- Ends the travel of a patient's handle, which slides on a small profile rail; one stop at each end.
- Datum: the 10 mm bed plate's top, and the rail's middle.
- The carriage is 32 mm wide and 16 high. Two nylon buffers, 8 mm in diameter and 12 long on M3 x 6 studs, meet its end at 12.5 mm each side of the middle, 10 mm up.
- A plate on the carriage passes over one stop with its underside 16 mm up.
- The patient may push or pull the handle into the stop with 250 N.
- Wiped with disinfectant.
- 200 needed a year.

The moving plate settles the height. It passes 16 mm above the bed, so the stop is 15 mm high and nothing may stand on top of it. Two sunk M4 screws go down through it into the bed.

The rest is a piece of 40 x 20 mm flat bar, sawn, drilled and tapped. Forty millimetres spans both buffers with room at their sides. Their M3 threads are 8 mm deep for 6 mm studs. The M4 screws sit only 12 mm apart, between those threads, so the holes stay clear of each other.

A 250 N push at 10 mm up tries to tip the block over its rear edge, 10 mm behind the screws. That asks 250 N of the two together, far less than M4 screws hold.

It is tumbled, as hands come near, and anodised. One part serves both ends, turned round.

CAD program (CadQuery, mm):

```python
"""Handle stop."""

import math
import cadquery as cq

PITCH = {2: 0.4, 3: 0.5, 4: 0.7, 5: 0.8, 6: 1, 8: 1, 19: 1, 22: 1}  # ISO metric; from M8 they are fine
CLEAR = {2: 2.4, 3: 3.4, 4: 4.5, 5: 5.5, 6: 6.6}
BUMPER_AT = (12.5, 10)
STAND_BAR = (40, 20)
HANDLE_STOP_H = 15
HANDLE_STOP_HOLES = 12


def tapped(m, depth):
    """Blind threads; the tap drill goes three pitches deeper."""
    core, deep = m - PITCH[m], depth + 3 * PITCH[m]
    tip = core / 2 / math.tan(math.radians(118 / 2))
    return (
        cq.Workplane("XY")
        .polyline([(0, 0), (m / 2, 0), (m / 2, -depth), (core / 2, -depth), (core / 2, -deep), (0, -deep - tip)])
        .close()
        .revolve(360, (0, 0, 0), (0, 1, 0))
    )


HANDLE_BUMPERS = [(x, STAND_BAR[1] / 2, BUMPER_AT[1]) for x in (-BUMPER_AT[0], BUMPER_AT[0])]

stop = (
    cq.Workplane("XY")
    .box(*STAND_BAR, HANDLE_STOP_H, centered=(True, True, False))
    .faces(">Z")
    .workplane()
    .pushPoints([(-HANDLE_STOP_HOLES / 2, 0), (HANDLE_STOP_HOLES / 2, 0)])
    .cskHole(CLEAR[4], 2.24 * 4, 90)
)
for point in HANDLE_BUMPERS:
    stop = stop.cut(tapped(3, 8).translate(point))

result = stop
```
